The base plate of a small pneumatic gripper anchors a cylinder's rod and carries an upright guide. Positions are from the rod's axis, with y toward the guide.

Requirements:
- Underside: a flange with a 21.95 mm spigot, 2.5 mm high, held by four M5 screws on a 34 mm square.
- Top: a 16 mm rod end rests on it. A shoulder screw holds the rod: shoulder 10 x 3 mm, head 16 x 3.8 mm. It pushes with 483 N and pulls with 362 N. The rod may run 0.7 mm off its line and must not be forced back.
- Top: an upright plate, 44 mm wide, from y = 37.5 to 44.5. It has M4 threads at x = ±7 and 3 mm dowels at x = ±15, all at y = 41; the dowels stand out 5 mm.
- Top: two gussets with M4 threads at x = ±19, y = 28.
- No screw head may stand out below.
- 600 a year.

I mill this from 6061-T6 plate, 44 x 66.5 x 10 mm, and anodise it. Its back and sides end flush with the upright plate.

The rod sets the middle. A hole of 11.5 mm round the 10 mm shoulder lets the rod float 0.75 mm each way. An 18 mm bore from below leaves a lip of 2.8 mm under the 3 mm shoulder, so the screw can be tight on the rod while the plate keeps 0.2 mm of axial play. The head ends above the 22 mm recess, 3 mm deep, that centres the flange.

The four M4 heads sink into seats 4.2 mm deep. The two rear ones lie 3.5 mm from the back edge, where an 8 mm seat breaks out, so I open them to the back as clean slots. The two at the gussets run out at the sides by 1 mm.

One dowel gets a round hole of 3.03 mm. The other gets a slot 4 mm long, because it only has to set the angle.

CAD program (build123d, mm):

```python
"""Base plate."""

from build123d import *

PITCH = {3: 0.5, 4: 0.7, 5: 0.8, 8: 1.25}
TAP_DRILL = {3: 2.5, 4: 3.3, 5: 4.2, 8: 6.8}
CLEARANCE = {3: 3.4, 4: 4.5, 5: 5.5, 8: 9}
COUNTERBORE = {3: (6.5, 3), 4: (8, 4.2)}  # diameter, depth
SHOULDER_D = 10
SHOULDER_L = 3
LEAD_IN = 0.3
RUN_OUT = 2  # pitches drilled past a blind thread
SLIP = 0.03  # the round dowel hole is so much wider than its dowel
RUNNING = 0.05
FREE = 0.2  # between milled faces that must not bind
BARREL_W = 45
BOLT_PITCH = 34
FRAME_W = 44
FRAME_R = 5
BASE_T = 10
PILOT_D = 22
PILOT_DEPTH = 3
ROD_FLOAT = 0.75  # the rod floats so far each way with its shoulder screw, and is not forced back to its line
ANCHOR_HOLE_D, ANCHOR_BORE_D, ANCHOR_SEAT = SHOULDER_D + 2 * ROD_FLOAT, 18, BASE_T - SHOULDER_L + FREE
GUIDE_T = 7
FOOT_SCREW_SPAN = 14
DOWEL_SPAN = 30
DOWEL_D = 3
DOWEL_SLOT_L, DOWEL_SLOT_DEPTH = 4, 5.5  # the second dowel only sets the angle
GUSSET_T = 6
GUSSET_FOOT_SCREW = 9.5
RAIL_SUNK = 0.5
BLOCK_H = 10
BLOCK_SUNK = 0.5
CARRIER_T = 6
CARRIER_Y = BARREL_W / 2 + CARRIER_T
RAIL_Y = CARRIER_Y - BLOCK_SUNK + BLOCK_H
GUIDE_Y = RAIL_Y - RAIL_SUNK
BACK_Y = GUIDE_Y + GUIDE_T
GUSSET_X = (FRAME_W - GUSSET_T) / 2


def pair(span, y=0):
    return [(-span / 2, y), (span / 2, y)]


def grid(span_x, span_y, y=0):
    return pair(span_x, y - span_y / 2) + pair(span_x, y + span_y / 2)


BOLTS = grid(BOLT_PITCH, BOLT_PITCH)
FOOT_SCREWS = pair(FOOT_SCREW_SPAN, GUIDE_Y + GUIDE_T / 2)
GUSSET_FOOT_SCREWS = pair(2 * GUSSET_X, GUIDE_Y - GUSSET_FOOT_SCREW)
DOWELS = pair(DOWEL_SPAN, GUIDE_Y + GUIDE_T / 2)
FROM_TOP = (Align.CENTER, Align.CENTER, Align.MAX)
FROM_EDGE = (Align.CENTER, Align.MIN)


def top(z):
    return Plane.XY.offset(z)


def underside(z=0):
    """A face that looks down."""
    return Plane((0, 0, z), x_dir=(-1, 0, 0), z_dir=(0, 0, -1))


def chamfered_hole(d, depth=None):
    Hole(d / 2, depth)
    Cone(d / 2, d / 2 + LEAD_IN, LEAD_IN, align=FROM_TOP, mode=Mode.SUBTRACT)


def tapped_hole(size, depth=None):
    chamfered_hole(size, depth)
    if depth:
        Hole(TAP_DRILL[size] / 2, depth + RUN_OUT * PITCH[size])


def screw_seat(size):
    CounterBoreHole(CLEARANCE[size] / 2, COUNTERBORE[size][0] / 2, COUNTERBORE[size][1])


def dowel_slot(at, z):
    with BuildSketch(top(z)) as slot, Locations(at):
        SlotOverall(DOWEL_SLOT_L, DOWEL_D + RUNNING)
    return slot.sketch


with BuildPart() as base:
    with BuildSketch() as outline:
        with Locations((0, -FRAME_W / 2)):
            Rectangle(FRAME_W, FRAME_W / 2 + BACK_Y, align=FROM_EDGE)
        fillet(outline.vertices().group_by(Axis.Y)[0], FRAME_R)
    extrude(amount=BASE_T)
    with Locations(underside()):
        chamfered_hole(PILOT_D, PILOT_DEPTH)
        CounterBoreHole(ANCHOR_HOLE_D / 2, ANCHOR_BORE_D / 2, ANCHOR_SEAT)
        with Locations(BOLTS):
            tapped_hole(5)
        with Locations(FOOT_SCREWS + GUSSET_FOOT_SCREWS):
            screw_seat(4)
    with BuildSketch(), Locations(FOOT_SCREWS):  # the two rear seats open to the back
        Rectangle(COUNTERBORE[4][0], GUIDE_T, align=FROM_EDGE)
    extrude(amount=COUNTERBORE[4][1], mode=Mode.SUBTRACT)
    with Locations(top(BASE_T)), Locations(DOWELS[0]):
        chamfered_hole(DOWEL_D + SLIP)
    extrude(dowel_slot(DOWELS[1], BASE_T), amount=-DOWEL_SLOT_DEPTH, mode=Mode.SUBTRACT)

result = base.part
```
